Behind a servomotor's bearing wall sit the resolver and its plugs, and they need a sealed surround, IP64. Datum is that wall's face, z rearward, y up.

Inside: a flange 92 mm across near the wall, the resolver's casing 52 across up to z = 31, and a sensor socket 52 mm above the axis. The wall has a pilot 122.2 across, 2.5 high, and M5 threads 13 deep at (-30, 69) and each quarter turn; the screws are M5 x 40.

A lid closes the rear with four M4 x 10 screws at (30, 69) and quarter turns, which reach 6.5 mm in. On top goes an angled connector: flat 28 mm square foot, 16 mm bore for the leads with an O-ring 18 x 1.5 around it in the foot, four M3 screws on a 22.6 mm square entering 4 mm, centred at x = 10, z = 19.5.

The motor's M12 mounting screws at (±76, ±76) are driven past it from behind. Loads are handling only. Yearly need: 6,000.

A thin-walled frame with pockets at this volume is a die casting, in A380. It is 35.5 mm long, which covers the resolver's casing by 4.5 mm.

The outline is 155 mm across, but its corners fold in to 50.5 mm. A plain square would reach 77.5 mm and stand in the way of the mounting screws.

Eight rounded inner corners of the cast room slip over the pilot, so no bore has to be cut for it. The room passes inside all eight screws, which keeps their holes outside the gaskets. The M5 heads sit in notches 7 mm deep, on seats 6 mm thick, with pockets beneath to avoid heavy sections.

The connector's pad lies 79.5 mm above the axis and leaves about 7.6 mm of wall. The M3 holes, about 6 mm deep with their points, therefore stay blind and cannot leak. Both end faces carry gasket grooves 1.15 mm deep.

CAD program (CadQuery, mm):

```python
"""Resolver housing."""

import math
import cadquery as cq

ARM_R = 5
FRONT_L = 36
JACKET_L = 105
REAR_L = 71
JACKET_AT = FRONT_L
REAR_AT = JACKET_AT + JACKET_L
COVER_AT = REAR_AT + REAR_L
STOCK = 0.5
DRAFT = 1
CORE_DRAFT = 1.5
SHALLOW_DRAFT = 4
ROOT_R = 0.6
GROOVE_W = 2
GROOVE_DEPTH = 1.15
COVER_GROOVE_INSET = 2.4
COVER_L = 35.5
COVER_HALF = 77.5
COVER_ARM = 35
COVER_WAIST = 50.5
COVER_WALL = 5.6
COVER_SCREW = (-30, 69)
COVER_SCREW_SIZE = (5, 40)  # M5 x 40, its length
COVER_NOTCH = (-24.5, 63.5)
COVER_NOTCH_R = 3
COVER_NOTCH_H = 7
COVER_SEAT_T = 6
COVER_WINDOW = (18.5, 56.5)
COVER_SCREW_POCKET = [(-23.5, 61.6, 2), (-23.5, 74.3, 3.5), (-33.7, 74.3, 3.5), (-40.5, 61.6, 2)]
LID_SCREW_POCKET = [(40.5, 61.6, 2), (33.4, 74.8, 3.5), (24.6, 74.8, 1.5), (24.6, 61.6, 1.5)]
LID_SCREW = (30, 69)
LID_THREAD_L = 7
SIGNAL_AT = 231.5
SIGNAL_Y = 10
SIGNAL_PAD = 29
SIGNAL_PAD_Z = 79.5
SOCKET_PITCH = 22.6
SOCKET_HOLE = 16
SOCKET_SCREW = (3, 8)  # M3 x 8, its length
SOCKET_THREAD = (4.8, 1.6)  # blind, as it lies outside the O-ring: depth, and pitches drilled beyond
SIGNAL_HOLE_L = 11
LID_SCREW_SIZE = (4, 10)
PITCH = {3: 0.5, 4: 0.7, 5: 0.8, 6: 1, 8: 1.25, 10: 1.5}
TAP_DRILL = {3: 2.5, 4: 3.3, 5: 4.2, 6: 5, 8: 6.8, 10: 8.5}
CLEARANCE = {3: 3.4, 4: 4.5, 5: 5.5, 6: 6.6}
DRILL_POINT = 140


def tan(degrees):
    return math.tan(math.radians(degrees))


def turned(point, degrees):
    c, s = math.cos(math.radians(degrees)), math.sin(math.radians(degrees))
    return (point[0] * c - point[1] * s, point[0] * s + point[1] * c, *point[2:])


def four(*points):
    """The points, repeated at each quarter turn."""
    return [turned(p, a) for a in (0, 90, 180, 270) for p in points]


def with_directions(corners):
    """Each corner with the directions of the sides before and after it."""
    for before, (x, y, r), after in zip([corners[-1], *corners], corners, [*corners[1:], corners[0]]):
        a = cq.Vector(x - before[0], y - before[1]).normalized()
        b = cq.Vector(after[0] - x, after[1] - y).normalized()
        yield cq.Vector(x, y), r, a, b


def inset(corners, by):
    """The outline moved inward."""
    moved = []
    for corner, r, a, b in with_directions(corners):
        p = corner + cq.Vector(-a.y - b.y, a.x + b.x) * (by / (1 + a.dot(b)))
        moved.append((p.x, p.y, r and max(r - math.copysign(1, a.cross(b).z) * by, 0)))
    return moved


def profile(corners, z=0):
    """The closed outline of corners (x, y, radius)."""
    outline = cq.Workplane("XY", origin=(0, 0, z))
    for i, (corner, r, a, b) in enumerate(with_directions(corners)):
        half = a.getAngle(b) / 2
        start = corner - a * (r * math.tan(half))
        outline = outline.lineTo(start.x, start.y) if i else outline.moveTo(start.x, start.y)
        if r:
            middle = corner + (b - a).normalized() * (r / math.cos(half) - r)
            end = corner + b * (r * math.tan(half))
            outline = outline.threePointArc((middle.x, middle.y), (end.x, end.y))
    return outline.close()


def drafted(corners, start, end, angle, end_r=0):
    """A prism that narrows from start to end, where its edges may be rounded."""
    tip = inset(corners, abs(end - start) * tan(angle))
    prism = cq.Workplane(obj=cq.Solid.makeLoft([profile(corners, start).val(), profile(tip, end).val()], True))
    if end_r:
        prism = prism.faces(">Z" if end > start else "<Z").edges().fillet(end_r)
    return prism


def blind_depth(d, thread, spare=3):
    """A tapped hole is drilled some pitches deeper than its thread."""
    return thread + spare * PITCH[d]


def tapped_hole(d, thread, spare=3):
    """A blind tapped hole from z = 0 downward."""
    drill, depth = TAP_DRILL[d], blind_depth(d, thread, spare)
    return (
        cq.Workplane("XZ")
        .polyline([(0, 0), (d / 2, 0), (d / 2, -thread), (drill / 2, -thread), (drill / 2, -depth),
                   (0, -depth - drill / 2 / tan(DRILL_POINT / 2))])
        .close()
        .revolve(360, (0, 0), (0, 1))
    )


def groove(path, z, depth):
    """The room of a gasket's groove."""
    outer = profile(inset(path, -GROOVE_W / 2), z).extrude(depth)
    return outer.cut(profile(inset(path, GROOVE_W / 2), z).extrude(depth))


def corner_notch(corner, radius, reach=40):
    """All that lies outside of a corner in the upper left quarter."""
    x, y = corner
    return [(x, y, radius), (x, y + reach, 0), (x - reach, y + reach, 0), (x - reach, y, 0)]


COVER = four((COVER_HALF, COVER_ARM, ARM_R), (COVER_WAIST, COVER_WAIST, 3), (COVER_ARM, COVER_HALF, ARM_R))


def cover_room():
    """The inside of resolver housing and lid: it passes inside the eight screws."""
    (flat, _, _), (waist, _, _) = inset(COVER, COVER_WALL)[:2]
    window, boss = COVER_WINDOW
    slope = waist - (boss - waist) * (COVER_WAIST - COVER_ARM) / (COVER_HALF - COVER_WAIST)
    half = [(flat, window, 1.5), (boss, window, 5), (boss, slope, 4)]
    return four(*half, (waist, waist, 9), *[(y, x, r) for x, y, r in reversed(half)])


COVER_ROOM = cover_room()
COVER_GROOVE = inset(COVER_ROOM, -COVER_GROOVE_INSET)
COVER_POCKETS = [(COVER_SCREW_POCKET, COVER_L - COVER_NOTCH_H - COVER_SEAT_T), (LID_SCREW_POCKET, COVER_L - LID_THREAD_L)]


def on_top(x, z, height):
    """The plane of a connector's pad, with its z pointing out of the housing."""
    return cq.Plane(origin=(x, height, z), xDir=(1, 0, 0), normal=(0, 1, 0))


def resolver_housing_casting():
    length = COVER_L + 2 * STOCK
    seat = COVER_L - COVER_NOTCH_H
    casting = drafted(COVER, -STOCK, COVER_L + STOCK, DRAFT)

    left, right = SIGNAL_Y - (SIGNAL_PAD + 1) / 2, SIGNAL_Y + (SIGNAL_PAD + 1) / 2
    top = SIGNAL_PAD_Z + 0.9
    bottom = top - 2 * COVER_WALL
    pad = [(left, bottom, 1), (right, bottom, 1), (right, top, 1), (left, top, 1)]
    casting = casting.union(drafted(pad, -STOCK, SIGNAL_AT - COVER_AT + SIGNAL_PAD / 2, DRAFT))

    casting = casting.cut(
        drafted(inset(COVER_ROOM, -length / 2 * tan(CORE_DRAFT)), -STOCK, COVER_L + STOCK, CORE_DRAFT)
    )
    for angle in (0, 90, 180, 270):
        notch = [turned(c, angle) for c in corner_notch(COVER_NOTCH, COVER_NOTCH_R)]
        casting = casting.cut(drafted(notch, COVER_L + STOCK, seat, 2, ROOT_R))
        for pocket, depth in COVER_POCKETS:
            casting = casting.cut(drafted([turned(c, angle) for c in pocket], -STOCK, depth, 1.5, ROOT_R))

    screw_holes = (
        cq.Workplane("XY", origin=(0, 0, seat - COVER_SEAT_T))
        .pushPoints(four(COVER_SCREW))
        .circle(CLEARANCE[COVER_SCREW_SIZE[0]] / 2 + COVER_SEAT_T * tan(SHALLOW_DRAFT))
        .extrude(COVER_SEAT_T, taper=SHALLOW_DRAFT)
    )
    return casting.cut(screw_holes)


# The machined faces: both ends and the pad
machined = (
    cq.Workplane("XY")
    .box(200, 100 + SIGNAL_PAD_Z, COVER_L, centered=(True, False, False))
    .translate((0, -100, 0))
)
housing = (
    resolver_housing_casting()
    .intersect(machined)
    .cut(groove(COVER_GROOVE, 0, GROOVE_DEPTH))
    .cut(groove(COVER_GROOVE, COVER_L, -GROOVE_DEPTH))
)
housing = housing.cut(
    cq.Workplane("XY", origin=(0, 0, COVER_L))
    .pushPoints(four(LID_SCREW))
    .circle(LID_SCREW_SIZE[0] / 2)
    .extrude(-LID_THREAD_L)
)

# Seat of the signal connector
pad = on_top(SIGNAL_Y, SIGNAL_AT - COVER_AT, SIGNAL_PAD_Z)
housing = housing.cut(cq.Workplane(pad).circle(SOCKET_HOLE / 2).extrude(-SIGNAL_HOLE_L))
socket_thread = tapped_hole(SOCKET_SCREW[0], *SOCKET_THREAD).val()
housing = housing.cut(
    cq.Workplane(pad)
    .rarray(SOCKET_PITCH, SOCKET_PITCH, 2, 2)
    .eachpoint(lambda loc: socket_thread.moved(loc), True)
)

result = housing
```
